A loading cradle swings through 90° on two of these pins, one each side. Each is fixed in a block 11 mm thick, which has 10 mm of metal above the axis and will be bored to suit the pin. Taking the block's inner face as datum, a flanged plastic bush in the cradle's arm starts 0.2 mm away; it has an 8 mm bore and is 10 long. Another part of the cradle comes within 2 mm of the axis, 12 mm from the datum, so the pin must end before that. Nothing may stand out of the block's outer face. If the cradle is slammed, its damper and weight put up to 350 N on one pin. The pair must swing freely for years in cleanroom air without oil. With 300 lifts a year, we need 600.

Nothing but the bush should wear, so the pin is fixed in the block and has a smooth journal. I turn it from stainless 303, which needs no coating in a cleanroom, and grind both diameters.

The journal is 7.96 mm, a 0.04 mm clearance in the bush. It is 11 mm long, so it passes right through the bush and stops 1 mm short of the part behind. The load acts about 5.2 mm from the block: 350 × 5.2 / (π × 7.96³/32) = 37 MPa in bending. The bush sees 350 / (8 × 10) = 4.4 MPa.

The seat is larger, 9.53 mm for a 9.5 mm eye, and as long as the block is thick. The journal therefore slips through the eye untouched when the pin is pressed in from outside, and the end finishes flush. Small chamfers lead both steps in.

CAD program (build123d, mm):

```python
"""Pivot pin, along z from the block's outer face; the brief's datum, the inner face, is at z = -11, and the journal points to -z."""

from build123d import *

ON = (Align.CENTER, Align.CENTER, Align.MIN)
PIVOT_BLOCK_T = 11
PIN_D = 9.5
BUSH_BORE = 8
BUSH_L = 10
PIN_SEAT_D, PIN_JOURNAL_D, PIN_L = PIN_D + 0.03, BUSH_BORE - 0.04, PIVOT_BLOCK_T + BUSH_L + 1  # both diameters are ground


def turned(diameter, start, end, mode=Mode.ADD):
    """A step of a turned piece, along z."""
    with Locations((0, 0, start)):
        Cylinder(diameter / 2, end - start, align=ON, mode=mode)


def rims(part, end):
    """The round edges at one end along z (0: the lowest, -1: the highest), smallest first."""
    return part.edges().filter_by(GeomType.CIRCLE).group_by(Axis.Z)[end].sort_by(SortBy.RADIUS)


stock = 0

with BuildPart() as pin:
    turned(PIN_SEAT_D + stock, -PIVOT_BLOCK_T, 0)
    chamfer(pin.edges().filter_by(GeomType.CIRCLE), 0.3 + stock / 2)
    turned(PIN_JOURNAL_D + stock, -PIN_L, -PIVOT_BLOCK_T)
    chamfer(rims(pin, 0), 0.5 + stock / 2)

result = pin.part
```
